- One of ten identical upright guards round a 1.4 kg indoor drone, which also stands on them; 1,500 a year.
- Measured from the drone's vertical axis (radius) and the middle of its deck (height).
- Deck: 3 mm plate, solid from radius 175 to 186. From there a 2.1 mm wide radial slot opens outward to 194.8. The guard sits in it and must pull straight out by hand.
- Two stretched rubber rings, 2.5 mm thick, pass every guard at radius 79.5, heights ±95.65, and together pull it inward with 19 N.
- Blade tips sweep to radius 181.6 at height −33.
- Stay within radius 215 and height ±120.
- Loads: 10 N on one foot; wall contact at up to 1.5 m/s.
- Damp, dirty pipes and tanks.

A flat C does all of this in one piece, except for the hardest wall contact, for which it carries a rubber buffer (see the end). The slot sets the thickness: 2 mm plate. I choose 7075-T6 for its yield of about 500 MPa, routed in one set-up, deburred and anodised.

The bow is 7 mm wide with its inner edge at radius 188, so the blades have 6.4 mm. A 64 mm shoulder leads into a flatter crown of about 107 mm radius, which gives a 210 mm high cage with level feet.

At mid-height the bow widens inward to radius 177.5 and has a 3.1 mm notch for the deck, with a lead-in. That leaves 6.5 mm, the weakest section. With 10 N at the foot's inner end, 109 mm away, the stress is 10 × 109 / 14.1 = 77 MPa. The rubber rings bend it the same way, with 9.5 N each at height 95.65, and add 9.5 × 95.65 / 14.1 = 64 MPa. The total of 141 MPa is under a third of the yield.

Each tip is a hook that opens outward. Its 2.15 mm neck keeps the 2.5 mm rubber in.

A hard knock on one bare guard alone would bend it; I estimate from 0.9 m/s. That would miss the 1.5 m/s asked for: such a knock brings 1.6 J, one guard springs back from only about 0.6 J, and beyond that it can bend into the blades. A stiffer guard would only pass more load to the deck, whose spokes are already stressed higher than the bow. So each guard carries a buffer of cellular polyurethane rubber at deck height.

The buffer is a piece of its own, and I ask its designer for a block of this foam, 30 mm high, 18 mm wide and 16 mm deep, from radius 197 to 213, glued to a 2 mm thick back of PA12 that rests on the bow's outer edge. Two cheeks, 2 mm thick, reach in from the back to radius 187, one on each side of the bow. The deck's tips stand 2.3 mm proud of the bow, so a 4 mm high slot through the cheeks lets them in, and the guard still pulls straight out. The cheeks are glued on, and the glue joins them through two 2.5 mm holes in the guard. These lie at heights ±10, in the middle of a 9 mm wide stretch, where bending hardly stresses the plate. A buffer weighs about 6 g; ten add 60 g to the drone and hardly change the 1.6 J.

A foam of the right hardness stops a knock with a highest push of about 3.5 times the energy divided by the foam's depth, here 3.5 × 1.6 / 0.016 = 350 N. On 30 × 18 mm that is 0.65 MPa, which sets the hardness. The factor differs from foam to foam, so the first buffers are pressed on a scale, and another hardness is taken if they pass 350 N before they have taken up the 1.6 J. Even if all of the 350 N lands 15 mm above the middle of the deck, the notch gets 350 × 15 / 14.1 = 372 MPa, or 436 MPa with the rubber rings, which is below the yield. An edge that strikes above or below the buffer can still bend a guard. It is then replaced.

On the two front guards the buffers reach further into the view of the drone's stereo camera: to about 23° from the axis of its left lens, where the bare bow stands at 42°. I ask the camera's designer to mask them.

The model, in build123d, of the guard without its buffer:

```python
"""Hoop."""

import math
from build123d import *

CAGE_R, CAGE_HALF = 195, 105
HOOP_T, HOOP_W, HOOP_FOOT_W = 2, 7, 8
HOOP_BEND, HOOP_BELLY, HOOP_KNEE = 64, 31, 50  # radius of the shoulder, height of its centre, angle at which the flatter crown takes over
HOOP_WAIST, WAIST_HIGH, HOOP_FLARE, FLARE_HIGH = 192.5, 22, 177.5, 3.8
HOOK_TIP, HOOK_FINGER, HOOK_LOW, HOOK_SLOT, HOOK_BARB = 73, 84.5, 91.7, 2.7, 0.55
CORD_R = 79.5
CORD_Z = CAGE_HALF - HOOP_FOOT_W - HOOK_SLOT / 2
LAP_R, LAP_PLAY, RELIEF = 186, 0.1, 1.7  # hoop and deck halve into each other at LAP_R, the notches set to the measured plate
LAP_LEAD = 0.6  # lead-in at the mouth of the notch for the deck
KEY_R, KEY_Z, KEY_D = 189, 10, 2.5  # holes through which the glue joins the two cheeks of the rubber buffer
DECK_T = 3
CUT = Mode.SUBTRACT


def polar(r, angle):
    return r * math.cos(math.radians(angle)), r * math.sin(math.radians(angle))


def hoop_crown(bend, top):
    """Centre and radius of the arc that leads a shoulder on to the level at top."""
    dx, dy = polar(1, HOOP_KNEE)
    radius = (top - HOOP_BELLY - bend * dy) / (1 - dy)
    return (CAGE_R - HOOP_BEND + (bend - radius) * dx, top - radius), radius


def hoop_plan(notched=True):
    """A hoop lying flat: x is the distance from the craft's axis, y the height."""
    shoulder, under, inner = (CAGE_R - HOOP_BEND, HOOP_BELLY), CAGE_HALF - HOOP_FOOT_W, CAGE_R - HOOP_W
    with BuildSketch() as plan:
        with BuildLine():
            dip = TangentArc((HOOP_WAIST, 0), ((HOOP_WAIST + CAGE_R) / 2, WAIST_HIGH / 2), tangent=(0, 1))
            TangentArc(dip @ 1, (CAGE_R, WAIST_HIGH), tangent=dip % 1)
            Line((CAGE_R, WAIST_HIGH), (CAGE_R, HOOP_BELLY))
            CenterArc(shoulder, HOOP_BEND, 0, HOOP_KNEE)
            crown = CenterArc(*hoop_crown(HOOP_BEND, CAGE_HALF), HOOP_KNEE, 90 - HOOP_KNEE)
            Line(crown @ 1, (HOOK_TIP + 7, CAGE_HALF))
            CenterArc((HOOK_TIP + 7, CAGE_HALF - 7), 7, 90, 90)
            Line((HOOK_TIP, CAGE_HALF - 7), (HOOK_TIP, HOOK_LOW + 5))
            CenterArc((HOOK_TIP + 5, HOOK_LOW + 5), 5, 180, 90)
            Polyline((HOOK_TIP + 5, HOOK_LOW), (HOOK_FINGER, HOOK_LOW), (HOOK_FINGER, under - 2))
            CenterArc((HOOK_FINGER + 2, under - 2), 2, 90, 90)
            crown = CenterArc(*hoop_crown(HOOP_BEND - HOOP_W, under), HOOP_KNEE, 90 - HOOP_KNEE)
            Line((HOOK_FINGER + 2, under), crown @ 1)
            CenterArc(shoulder, HOOP_BEND - HOOP_W, 0, HOOP_KNEE)
            Line((inner, HOOP_BELLY), (inner, WAIST_HIGH))
            TangentArc((inner, WAIST_HIGH), (HOOP_FLARE, FLARE_HIGH), tangent=(0, -1))
            Line((HOOP_FLARE, FLARE_HIGH), (HOOP_FLARE, 0))
            mirror(about=Plane.XZ)
        make_face()
        if notched:
            with Locations((LAP_R, 0)):
                Rectangle(12, DECK_T + LAP_PLAY, align=(Align.MAX, Align.CENTER), mode=CUT)
                with Locations((-RELIEF / 2, 0)):
                    SlotCenterToCenter(DECK_T + LAP_PLAY, RELIEF, rotation=90, mode=CUT)
            with Locations((HOOP_FLARE, 0)):
                RegularPolygon((DECK_T + LAP_PLAY) / 2 + LAP_LEAD, 4, mode=CUT)
            for up in (1, -1):
                with Locations((KEY_R, up * KEY_Z)):
                    Circle(KEY_D / 2, mode=CUT)
                with Locations((CORD_R + 0.4, up * CORD_Z)):
                    SlotCenterToCenter(0.8, HOOK_SLOT, mode=CUT)
                with Locations((CORD_R, up * (CORD_Z + HOOK_BARB / 2))):
                    Rectangle(8, HOOK_SLOT - HOOK_BARB, align=(Align.MIN, Align.CENTER), mode=CUT)
    return plan.sketch


# the blades run 6.4 mm inside it: 10 N on a foot closes that by 0.8 mm, a level landing at 1.5 m/s by 3.4 mm, with 290 MPa in a spoke of the deck and 250 in the bow (yield 500)
plan = hoop_plan()
with BuildPart() as hoop:
    extrude(plan, amount=HOOP_T / 2, both=True)

result = hoop.part
```
